- What it does: rocks on a fixed pin, takes the push of a crank link and swings one wing of a small flapping bird.
- Datum: the pin's axis and the middle of its free length; "out" is along the wing.
- Hinge: fixed 0.8 mm steel pin between two faces, each 3.0 mm from the middle.
- Wing plug: 1.5 mm thick, 2.2 wide along the pin and 4.5 long, its shoulder 6.4 mm out. Two barbs stand 0.15 mm proud of its narrow sides, 2.4 mm out. A slit 0.4 mm wide and 4.2 deep from its nose parts it into two springing prongs, one to each barb.
- Link: joins at 5.4 mm radius, 118 degrees round from the wing. Its rivet's shoulder seats 1.7 mm from the middle; the 0.8 mm shank goes on for 1.7 mm and is peened to 1.2.
- Load: 6 N from the link, reversing at 17.5 Hz over 55 degrees.
- Left and right wings should share one piece; 40,000 a year.

The left wing can use the right one's base turned end for end, provided that hub and socket are symmetric about the middle. Only the rocker arm sits to one side, so one mould serves both.

I mould it in PA6, which is tough under reversing load. The barbs snap in because the plug's prongs give: each bends inward by about 0.15 mm, and the slit has room for 0.2. The closed socket need not stretch. The hub is 5.8 mm long, leaving 0.1 mm of play at each end, with a 0.86 mm bore. Its length steadies the wing.

The rocker is 1.2 mm thick and about 2.3 wide where it leaves the hub. There it sees 6 x 4.1/(1.2 x 2.3²/6) = 23 MPa. Its eye thickens to 1.7 mm to take the whole rivet shank, and a countersink receives the peened tail.

The socket has 0.65 mm walls and is 4.7 mm deep, so the plug seats on its shoulder and not on its nose. Windows through two walls catch the barbs.

The model, in CadQuery:

```python
"""Wing base. X points along the wing. The left one is the same piece, turned round."""

from math import acos, atan2, cos, degrees, hypot, radians, sin
import cadquery as cq

DRAFT = 0.7
THIN_WALL = 0.65
LIGHT_PRESS = 0.01
PLAY = 0.06
END_PLAY = 0.1
LEAD_IN = 0.15
PIN_D = 0.8
PEEN_D = 1.2
ROCKER_L = 5.4
ROCKER_ANGLE = 118
WEB_T = 1.4
LINK_T = 0.8
ROCKER_T = 1.2
ROCKER_BOSS_T = 1.7
LINK_X = WEB_T / 2 + END_PLAY
ROCKER_X = LINK_X + LINK_T + END_PLAY
HUB_X, HUB_D = ROCKER_X + ROCKER_T, 2.6
SOCKET_END, PLUG_W, PLUG_T, PLUG_L = 6.4, 2.2, 1.5, 4.5
PLUG_BARB_X = 2.4


def polar(radius, angle):
    return (radius * cos(radians(angle)), radius * sin(radians(angle)))


def level(z):
    return cq.Workplane("XY", origin=(0, 0, z))


def lobe(plane, a, ra, b, rb):
    """Two circles and the tangents between them."""
    way = degrees(atan2(b[1] - a[1], b[0] - a[0]))
    lean = degrees(acos((ra - rb) / hypot(b[0] - a[0], b[1] - a[1])))

    def on(center, radius, angle):
        x, y = polar(radius, angle)
        return (center[0] + x, center[1] + y)

    return (
        plane.moveTo(*on(a, ra, way + lean))
        .threePointArc(on(a, ra, way + 180), on(a, ra, way - lean))
        .lineTo(*on(b, rb, way - lean))
        .threePointArc(on(b, rb, way), on(b, rb, way + lean))
        .close()
    )


def bore(diameter, z0, z1):
    """A hole from z0 to z1 with a lead-in at each mouth."""
    r = diameter / 2
    return (
        cq.Workplane("XZ")
        .polyline([(0, z0), (r + LEAD_IN / 2, z0), (r, z0 + LEAD_IN), (r, z1 - LEAD_IN), (r + LEAD_IN / 2, z1), (0, z1)])
        .close()
        .revolve(360, (0, 0, 0), (0, 1, 0))
    )


tip, floor = polar(ROCKER_L, ROCKER_ANGLE), SOCKET_END - PLUG_L - 2 * END_PLAY

hub = cq.Workplane("XY").circle(HUB_D / 2).extrude(HUB_X, both=True, taper=DRAFT)
outline = (
    cq.Sketch()
    .push([(SOCKET_END / 2, 0)])
    .rect(SOCKET_END, PLUG_T + 2 * THIN_WALL)
    .reset()
    .vertices()
    .fillet(0.3)
)
socket = cq.Workplane("XY").placeSketch(outline).extrude(PLUG_W / 2 + THIN_WALL, both=True, taper=DRAFT)
rocker = lobe(level(ROCKER_X), (0, 0), HUB_D / 2 - 0.1, tip, PIN_D / 2 + THIN_WALL).extrude(ROCKER_T)

# seat of the link's rivet
boss = level(HUB_X).pushPoints([tip]).circle(PIN_D / 2 + THIN_WALL).extrude(ROCKER_BOSS_T - ROCKER_T)
rocker = (
    rocker.union(boss)
    .copyWorkplane(level(ROCKER_X + ROCKER_BOSS_T))
    .pushPoints([tip])
    .cskHole(PIN_D - LIGHT_PRESS, PEEN_D, 90, depth=ROCKER_BOSS_T)
)

plug = cq.Workplane("XY", origin=(floor, 0, 0)).box(
    SOCKET_END - floor, PLUG_T - LIGHT_PRESS, PLUG_W - LIGHT_PRESS, centered=(False, True, True)
)
# windows for the plug's barbs
windows = cq.Workplane("XY", origin=(floor, 0, 0)).box(
    PLUG_BARB_X + 0.35 - floor, PLUG_T - LIGHT_PRESS, 2 * HUB_X, centered=(False, True, True)
)

result = (
    hub.union(socket)
    .union(rocker)
    .cut(bore(PIN_D + PLAY, -HUB_X, HUB_X))
    .cut(plug)
    .cut(windows)
)
```
